Inside a hand-operated water valve on an aquarium chiller, this part turns half a turn to connect the port below with a hose at the side, or to bring a rubber pad in front of the hose's bore; it works in sea water at up to 0.48 bar. All heights are from the floor of its seat, which is 17.7 mm wide there and widens 0.6° a side: water enters through the floor by a 13 mm hole, the hose's 12.4 mm bore lies at 10.5 mm, an O-ring of 14.5 x 2 mm seals at 23 mm, and the knob closes the seat at 32.5 mm with a hexagon, 10.3 mm across flats, that reaches 7 mm down. The pad is 17 mm high, centred on the hose's bore, with a back of 7.5 mm radius, and a year's output takes 8,000 plugs.

The plug must turn freely yet stay centred, so it follows the seat's taper with 0.15 mm of play all round. ABS shrinks far less in the mould than polypropylene, which makes so small a gap easier to hold, and it stands sea water.

Water rises in a 12.9 mm bore, 17.5 mm deep, and leaves by a side window of about 12.4 mm, so the plug hardly narrows the hose's way. Opposite the window a curved bed takes the pad. About 1.1 mm of wall remains behind it, and it carries the squeeze of the pad's lip. Water adds only some 8 N: 0.048 MPa on the 160 mm² inside the lip.

The hexagon socket is 10.5 mm across flats, 0.1 mm free on each side of the drive. Between its end and the water a 2.5 mm floor remains.

The O-ring groove is 15 mm across. The seat is 18.2 mm wide there, which leaves 1.6 mm for a 2 mm cord, a 20% squeeze.

The part in build123d (millimetres):

```python
"""Valve plug. Heights are from the top of the port, 12 mm below the floor of the seat."""

import math
from build123d import *

DRAFT = 1
NIPPLE_Z = 22.5
BODY_TOP = 44.5
SEAT_Z = 12
SEAT_D = 17.7
SEAT_TAPER = 0.6
STEM_SEAL_Z = 35
WAY_D = 12.4
DRIVE_AF = 10.5
PAD_Y = 3.5


def upright(y):
    """The plane across the product at y: sketches are in x and z, and extrude toward the front."""
    return Plane.XZ.offset(-y)


def turned(*profile):
    with BuildPart() as body:
        with BuildSketch(Plane.XZ):
            Polygon(*profile, align=None)
        revolve(axis=Axis.Z)
    return body.part


def post(d, height, draft=DRAFT):
    return turned((0, 0), (d / 2, 0), (d / 2 - abs(height) * math.tan(math.radians(draft)), height), (0, height))


NIPPLE = Plane((0, 0, NIPPLE_Z), (1, 0, 0), (0, -1, 0))


def seat(gap):
    """The slightly tapered room in which the plug turns."""
    return Pos(0, 0, SEAT_Z) * post(SEAT_D - 2 * gap, BODY_TOP - SEAT_Z, -SEAT_TAPER)


def valve_plug_cores():
    """The way of the water from below, and the knob's socket."""
    with BuildPart() as socket:
        with BuildSketch(Plane.XY.offset(BODY_TOP)):
            RegularPolygon(DRIVE_AF / 2, 6, major_radius=False)
        extrude(amount=-12.5, taper=0.6)
    return Pos(0, 0, SEAT_Z) * post(WAY_D + 0.5, 17.5, 0.6), socket.part


def pad_bed():
    with BuildPart() as bed:
        with Locations((0, 0, NIPPLE_Z)):
            add(turned((7.5, -8.5), (9.35, -8.7), (9.55, 8.7), (7.5, 8.5)))
        split(bisect_by=upright(PAD_Y), keep=Keep.BOTTOM)
    return bed.part


with BuildPart() as plug:
    add(seat(0.15))
    with Locations((0, 0, STEM_SEAL_Z)):
        add(turned((7.5, -1.25), (10, -1.6), (10, 1.6), (7.5, 1.25)), mode=Mode.SUBTRACT)
    add([*valve_plug_cores(), NIPPLE * post(WAY_D - 0.2, 10, -DRAFT), pad_bed()], mode=Mode.SUBTRACT)

result = plug.part
```
